This piece closes the left wing of an underwater crawler's deck, carries equipment and is walked on; four a year are made, for seawater. From the machine's middle (x forward, y left), the tube frame beneath has inner edges at x −980 and 930 and y 730 and 1050, 100 mm cross tubes at x −700, −20 and 480, and tower posts reaching y 710. On top come an oil reservoir at (−860, 890) with a 42 mm hose below and four M12 threads on a 160 mm square; two 90 kg boxes at (−350, 900) and (220, 900), each on two 260 mm long feet 135 mm either side of its middle, with hoses and nuts filling 240 × 225 mm below; three compensators on 60 mm bosses at (600, 970), (700, 805) and (800, 970), each with a 10 mm line from below; and an M8 earth screw at (480, 790).

One plate can span the whole wing, because the frame leaves only 320 mm between its long tubes. A 1 kN footstep in mid-span on a 100 mm strip of 12 mm plate gives 80 Nm over 2,400 mm³, or 33 MPa. The same 12 mm holds a full M8 thread for the earth screw.

The plate is S355, cut to 2015 × 345 mm. It laps 10 mm onto the outer tube and 15 mm onto the inner one, and stops 5 mm short of the tower posts.

Each box gets a 250 × 230 mm window, so its hoses drop straight through while its feet still stand on metal 15 mm from the edge. The reservoir has a 60 mm hole for its hose and four 13.5 mm holes for bolts from below. Holes of 30 mm let the compensators' lines up, and their 60 mm bosses cover them.

Rim and windows are broken by 0.5 mm for hands and paint.

The model, in build123d:

```python
"""Left floor."""

import math
from build123d import *

CLEAR = {3: 3.4, 4: 4.5, 6: 6.6, 8: 9, 10: 11, 12: 13.5, 16: 17.5, 20: 22, 24: 26}
EDGE_BREAK, HAND_OPENING = 0.5, 150  # the chamfer on cut edges that a hand meets, and the least opening that gets it
DECK_TOP = 880
FLOOR_T, FLOOR_X, FLOOR_Y = 12, (-1000, 1015), (715, 1060)
FLOOR_TOP = DECK_TOP + FLOOR_T
SHELF_TOP = 1540
BOX_WINDOW = (250, 230, 20)
BOXES = [(190, -935, SHELF_TOP), (-350, 900, FLOOR_TOP), (220, 900, FLOOR_TOP)]  # boom valves; travel valves and terminations
COMPENSATORS_AT = [(600, 970), (700, 805), (800, 970)]  # for the terminations, the dredge pump's seal and the cutter's bearings
RESERVOIRS_AT = [(-860, 890), (-865, 330)]
RESERVOIR_FEET = (160, 160)
EARTH_AT = (480, 790)
SIDES = (-1, 1)  # right, left


def corners_of(length, width, at=(0, 0)):
    return [(at[0] + i * length / 2, at[1] + j * width / 2) for i in SIDES for j in SIDES]


def tangents(circles):
    """The straights of a line that runs round circles (x, y, r): r > 0 turns left, r < 0 right, 0 is a corner."""
    out = []
    for (x0, y0, r0), (x1, y1, r1) in zip(circles, circles[1:]):
        way = math.atan2(y1 - y0, x1 - x0) - math.asin((r1 - r0) / math.hypot(x1 - x0, y1 - y0))
        right = Vector(math.sin(way), -math.cos(way))
        out.append((Vector(x0, y0) + right * r0, Vector(x1, y1) + right * r1))
    return out


def edges_round(circles, closed=False):
    runs = tangents([*circles, circles[0]] if closed else circles)
    arcs = [Edge.make_tangent_arc(b, b - a, c) for (a, b), (c, _) in zip(runs, runs[1:] + runs[:closed]) if (c - b).length > 1e-6]
    return [Edge.make_line(a, b) for a, b in runs] + arcs


def outline(*circles):
    """A face bounded by a line round these corners (x, y) and circles (x, y, r), anticlockwise."""
    return Face(Wire(edges_round([(*c, 0)[:3] for c in circles], closed=True)))


def oblong(x0, x1, y0, y1, r=0):
    return outline((x0 + r, y0 + r, r), (x1 - r, y0 + r, r), (x1 - r, y1 - r, r), (x0 + r, y1 - r, r))


def centred(length, width, r=0, at=(0, 0)):
    return oblong(at[0] - length / 2, at[0] + length / 2, at[1] - width / 2, at[1] + width / 2, r)


def plate(face, t, holes=None, windows=()):
    """A flat piece on z = 0; holes: {diameter: points}."""
    with BuildPart() as part:
        extrude(face, amount=t, dir=(0, 0, 1))
        for d, points in (holes or {}).items():
            with Locations(*points):
                Hole(d / 2)
        for window in windows:
            extrude(window, amount=t, dir=(0, 0, 1), mode=Mode.SUBTRACT)
    return part.part


def reservoir_holes(at):
    return {60: [at], CLEAR[12]: corners_of(*RESERVOIR_FEET, at)}


body = plate(oblong(*FLOOR_X, *FLOOR_Y, 10), FLOOR_T, {30: COMPENSATORS_AT, **reservoir_holes(RESERVOIRS_AT[0]), 8: [EARTH_AT]}, [centred(*BOX_WINDOW, box) for box in BOXES[1:]])
faces = Plane.XY

with BuildPart() as part:
    add(body)
    rims = [wire for face in part.faces().filter_by(faces) for wire in face.wires() if wire.length > math.pi * HAND_OPENING]
    chamfer([edge for rim in rims for edge in rim.edges()], EDGE_BREAK)

result = part.part
```
